We need the top skin for a motion platform's deck, 2,800 x 2,200 mm, on a grid of steel tubes. It closes the deck, and people walk on it. Wheel pans carry the car's weight to the tubes.

Positions are from the deck's centre, in mm; the deck is symmetrical about x = 0.
- Open bays between tubes are up to 440 x 460.
- M16 fixing threads lie under the skin at x = 345 and 885, y = -565, -5 and 705.
- Yoke screws with heads of 26.9 mm go in from above, in fours at 92 x 74, round (140, -680), (519, 461) and (659, 219). The 92 side lies along x at the first, and is turned 60° clockwise at the others.
- A person's foot: 1 kN anywhere.
- Indoors, with some drips. 20 decks a year.

One skin of 2,800 x 2,200 mm would need an outsize sheet. Halved along the line of symmetry, each piece is 1,400 x 2,200 mm and comes out of a standard 1,500 x 3,000 sheet. The hole pattern is mirrored too, so the left half is the right one turned over, and one drawing serves both.

It is 4 mm S235, laser cut with all its holes. In the largest bay 1 kN sags it by at most about 0.127 x 1,000 x 440² / (206,000 x 4³) = 1.9 mm once the seam is welded, and a half weighs 97 kg. Twelve 30 mm holes pass the yoke screws' heads, and six of 18 mm pass the M16 fixings.

The edges are broken 0.5 mm on both faces, since either may be on top. Only the edge on the seam stays square, so that the halves meet closely. The seam runs down the middle of open bays, with no tube under it. Left unwelded, its edge would sag by about 0.55 x 1,000 x 460² / (206,000 x 4³) = 8.8 mm under a foot, and leave a step to trip on. So the halves are butt-welded along the whole seam, and the bead is ground flush on top. Paint follows welding. Smooth paint is slippery under drips, so the top face gets a two-pack epoxy coat with grit in it, of slip class R11. All holes are plugged while it goes on, which keeps the grit out of the M16 threads and the yoke screws' seats below. The program draws one bare half, as it is cut.

CAD program (build123d, mm):

```python
"""Deck plate: one of two halves, butt-welded along x = 0. The deck's top then gets a non-slip coat, which isn't drawn."""

import math
from build123d import *

LEG_LENGTH = 1500  # of each leg under the deck, between the centres of its end joints, as it stands
FOOT_RADIUS, FOOT_SPACING = 1275, 540
HEAD_RADIUS, HEAD_SPACING = 680, 280
CORNERS = (0, 120, 240)
EDGE_BREAK = 0.5  # on the cut edges that a hand or a cable meets
BASE_THICK = 20
DECK_X, DECK_Y, DECK_SHEET = 2800, 2200, 4
TUBE_W = 100
RIB_LONG = 460
RIB_PITCH = 540
ACCESS_D = 30
LOAD_BLOCK = 50
LOAD_HOLE_D = 18
YOKE_HEIGHT = 76
FLANGE_BOLTS = (92, 74)


def turned(point, angle):
    return Vector(*point).rotate(Axis.Z, angle)


def frame(origin, x_dir, z_dir):
    return Plane(origin, x_dir=x_dir, z_dir=z_dir).location


FOOT_Z = BASE_THICK + YOKE_HEIGHT
PAIRS = [(corner, side) for corner in CORNERS for side in (1, -1)]
FEET = [turned((side * FOOT_SPACING / 2, FOOT_RADIUS, FOOT_Z), corner) for corner, side in PAIRS]
HEAD_PLAN = [turned((-side * HEAD_SPACING / 2, HEAD_RADIUS, FOOT_Z), corner - 60 * side) for corner, side in PAIRS]
RISE = math.sqrt(LEG_LENGTH**2 - (HEAD_PLAN[0] - FEET[0]).length ** 2)
HEADS = [point + Vector(0, 0, RISE) for point in HEAD_PLAN]
HEAD_LEAN = [turned((-side, 0, 0), corner - 60 * side) for corner, side in PAIRS]
DECK_YOKES = [frame(head, lean, (0, 0, -1)) for head, lean in zip(HEADS, HEAD_LEAN)]
BEAM_Y = [(TUBE_W - DECK_Y) / 2 + bay * (RIB_LONG + TUBE_W) for bay in (1, 2, 3)]
RIB_X = [RIB_PITCH * k for k in (-1.5, -0.5, 0.5, 1.5)]
LOAD_REACH = (TUBE_W + LOAD_BLOCK) / 2
LOAD_CORNERS = [(beam, side, rib) for beam, side in enumerate((-1, -1, 1)) for rib in range(4)]  # a block lies on that side of a beam, and outside a rib
LOAD_AT = [(RIB_X[rib] + math.copysign(LOAD_REACH, RIB_X[rib]), BEAM_Y[beam] + side * LOAD_REACH) for beam, side, rib in LOAD_CORNERS]


def grid(x_spacing, y_spacing):
    return [(x * x_spacing / 2, y * y_spacing / 2) for x, y in ((1, 1), (-1, 1), (-1, -1), (1, -1))]


def plan(place, points, about=(0, 0)):
    """Where points of a place lie when seen from above."""
    spots = [(place * Pos(*point)).position for point in points]
    return [(spot.X - about[0], spot.Y - about[1]) for spot in spots]


def broad_faces(plate):
    """The underside and the top of a plate."""
    levels = plate.faces().filter_by(Plane.XY).sort_by(Axis.Z)
    return ShapeList([levels[0], levels[-1]])


def is_seam(edge):
    """Whether an edge lies on the seam, the line x = 0 along which the deck's two halves are welded together."""
    return edge.geom_type == GeomType.LINE and abs((edge @ 0).cross(edge % 0).Z) < 1


def deck_plate_outline():
    """The right half of the deck; the left half is the same plate turned over."""
    with BuildSketch() as plate:
        Rectangle(DECK_X / 2, DECK_Y, align=(Align.MIN, Align.CENTER))
        with Locations(*(spot for leg in (4, 5, 0) for spot in plan(DECK_YOKES[leg], grid(*FLANGE_BOLTS)))):
            Circle(ACCESS_D / 2, mode=Mode.SUBTRACT)
        with Locations(*((x, y) for x, y in LOAD_AT if x > 0)):
            Circle(LOAD_HOLE_D / 2, mode=Mode.SUBTRACT)
    return plate.sketch


with BuildPart() as plate:
    extrude(deck_plate_outline(), DECK_SHEET)
    chamfer([edge for edge in broad_faces(plate).edges() if not is_seam(edge)], EDGE_BREAK)

result = plate.part
```
